Signal wires of an energy meter are clamped from below: a screw draws this part upward, and it presses the wire against a fixed bar.

Heights are from the bar's underside, depths from the screw's axis.
- The bar is 2.4 mm wide and 1.2 mm thick, and runs right through.
- An M2 x 0.4 screw stands on the bar. At 0.25 N·m it pulls about 625 N.
- The wire, up to 1.57 mm thick, comes from the front through an entry 1.8 mm wide that reaches 2.8 mm below the bar. Open, the part leaves all of it free; shut, it meets the bar, and no wire may slip in beneath.
- It slides in a plastic pocket, at least 4.18 mm wide and 5.28 mm deep, with its roof at 6.96 mm. The pocket stops it turning. A front slot, at least 1.8 mm wide below the bar, reaches 3.6 mm forward.
- The circuit board lies 5.9 mm below.
- 550,000 a year; -25 to +55 °C.

The part has to surround the bar, carry a thread above it and lift a wire below it. A strip of 0.6 mm DC01 steel does this, blanked and wrapped into a box 3.9 mm wide and 5 mm deep. Inside, 2.7 mm leaves 0.15 mm on each side of the bar.

One layer of sheet would hold only 0.6 / 0.4 = 1.5 turns of thread. The strip's ends therefore overlap on top and the outer one folds back, so the screw passes three layers, 4.5 turns in all.

The floor bends between the side walls. With the load in the middle, rigid walls would keep it to 625 x 2.7 / 8 / 0.3 = 700 MPa. The walls are of the same sheet and give, so it is more, though below the 625 x 2.7 / 4 / 0.3 = 1400 MPa of ends that turn freely. Soft DC01 would give way, so the cage is case-hardened after bending and tapping, then zinc plated and baked.

Open, the floor lies 2.8 mm under the bar and frees the whole entry. A tab 1.4 mm wide hangs from its front edge. As the cage rises, the tab closes the entry to within 0.2 mm of its lower edge, so no wire slips beneath.

The model, in OpenSCAD:

```openscad
// Aux cage. The bar's underside is at z = 20.5, not 0; the screw's axis is Z, and the front is toward -Y.

$fn = 96;
eps = 0.01;

PLAY = 0.2;
BAR_Z = 20.5;

thread = 2;
sheet = 0.6;
width = 3.9;
length = 5;
opening = 2.8;
entry = 1.8;
bar_t = 1.2;

bar_top = BAR_Z + bar_t;
cage_top = bar_top + 4.6 * sheet;
// the guard shuts the entry under a raised cage
guard_w = entry - 2 * PLAY;
guard_end = BAR_Z - 2 * opening + PLAY;

t = sheet;
x = (width - t) / 2;
low = BAR_Z - opening - t / 2;
inner = bar_top + t / 2;
middle = inner + 1.5 * t;
top = cage_top - t / 2;
front = -length / 2 - t;

// Corners (x, z) of the middle of a cage's strip, wide open: its ends overlap on top
// and the outer one is folded back, so the screw goes through three layers.
cage_path = [
    [x - t / 2 - 0.05, inner], [-x, inner], [-x, low], [x, low],
    [x, middle], [-x, middle], [-x, top], [x + t / 2, top]
];

function direction(a, b) = (b - a) / norm(b - a);
function left(u) = [-u[1], u[0]];

// One side of a strip, d to the left of its middle, with square corners bent to the radius.
function edge(corners, radius, d) =
    let (n = len(corners), steps = $fn / 4)
    [
        corners[0] + d * left(direction(corners[0], corners[1])),
        for (i = [1 : n - 2])
            let (
                u = direction(corners[i - 1], corners[i]),
                v = direction(corners[i], corners[i + 1]),
                centre = corners[i] + radius * (v - u),
                r = radius - d * cross(u, v)
            )
            for (k = [0 : steps])
                let (a = 90 * k / steps)
                centre + r * (u * sin(a) - v * cos(a)),
        corners[n - 1] + d * left(direction(corners[n - 2], corners[n - 1]))
    ];

// A bent strip of thickness t along corners, as wide to both sides of their plane.
module strip(width, t, radius, corners) {
    one = edge(corners, radius, t / 2);
    other = edge(corners, radius, -t / 2);
    linear_extrude(height = width, center = true)
        polygon(concat(one, [for (i = [len(other) - 1 : -1 : 0]) other[i]]));
}

difference() {
    union() {
        rotate([90, 0, 0])
            strip(length, t, t, cage_path);
        rotate([90, 0, 90])
            strip(guard_w, t, t, [[0, low], [front, low], [front, guard_end]]);
    }
    translate([0, 0, bar_top - t / 2])
        cylinder(d = thread, h = cage_top - bar_top + t / 2 + eps);
}
```
